- Lets a generator be clamped from above where no spanner reaches beneath, and travels with it while its belt is set.
- Datum: generator shaft axis, at the underside of a 4 mm bridge.
- Two M10 bolts come down at ±85 mm across the machine, through slots 11 mm wide. They reach 13 mm below the datum.
- The shaft, 25 mm across here, passes through a 44 mm slot.
- Travel: 20 mm forward and 10 mm aft.
- Bridge walls stand at ±121 mm. The pulley's hub begins 32 mm below the datum.
- Belt pull to hold by friction: 0.5 kN.
- Engine vibration, damp and dust. 300 a year.

Two loose nuts would turn and drop. One plate with both threads cannot turn, and the generator's bolts carry it along the slots.

It is 8 mm S235, laser-cut, tapped M10 at ±85 mm and zinc plated. Holding 0.5 kN at a friction of 0.15 needs 3.3 kN of clamping, or 1.7 kN a bolt. Five turns of thread in 8 mm take far more. The bolts come out 5 mm below the plate, well above the pulley.

The ends are 26 mm wide, so they bear 7.5 mm on each side of the 11 mm slots. The middle widens to 52 mm round a 30 mm hole, which leaves 2.5 mm round the shaft.

Overall it is 196 mm long. That stays 23 mm clear of each bridge wall.

The model, in CadQuery:

```python
"""Nut plate. Slides under the bridge with the generator, whose bolts are thus tightened from above.
The origin lies on the shaft's axis at the plate's underside; the bridge's underside, the datum, is at z = 8."""

import math
import cadquery as cq

GENERATOR_BOLT = 85
NUT_PLATE_T = 8
LEFT, RIGHT = -1, 1
MIDDLE_R, END_R = 26, 13


def polar(r, angle, about=(0, 0)):
    return about[0] + r * math.cos(math.radians(angle)), about[1] + r * math.sin(math.radians(angle))


ends = [(0, s * GENERATOR_BOLT) for s in (LEFT, RIGHT)]
low, high = ends

# the straight flanks touch the middle and end circles at this angle from the x axis
tilt = math.degrees(math.asin((MIDDLE_R - END_R) / GENERATOR_BOLT))

result = (
    cq.Workplane("XY")
    .moveTo(*polar(MIDDLE_R, -tilt))
    .threePointArc((MIDDLE_R, 0), polar(MIDDLE_R, tilt))
    .lineTo(*polar(END_R, tilt, high))
    .threePointArc(polar(END_R, 90, high), polar(END_R, 180 - tilt, high))
    .lineTo(*polar(MIDDLE_R, 180 - tilt))
    .threePointArc((-MIDDLE_R, 0), polar(MIDDLE_R, 180 + tilt))
    .lineTo(*polar(END_R, 180 + tilt, low))
    .threePointArc(polar(END_R, -90, low), polar(END_R, -tilt, low))
    .close()
    .extrude(NUT_PLATE_T)
    .faces(">Z")
    .workplane(origin=(0, 0, NUT_PLATE_T))
    .hole(30)
    .pushPoints(ends)
    .hole(10)
)
```
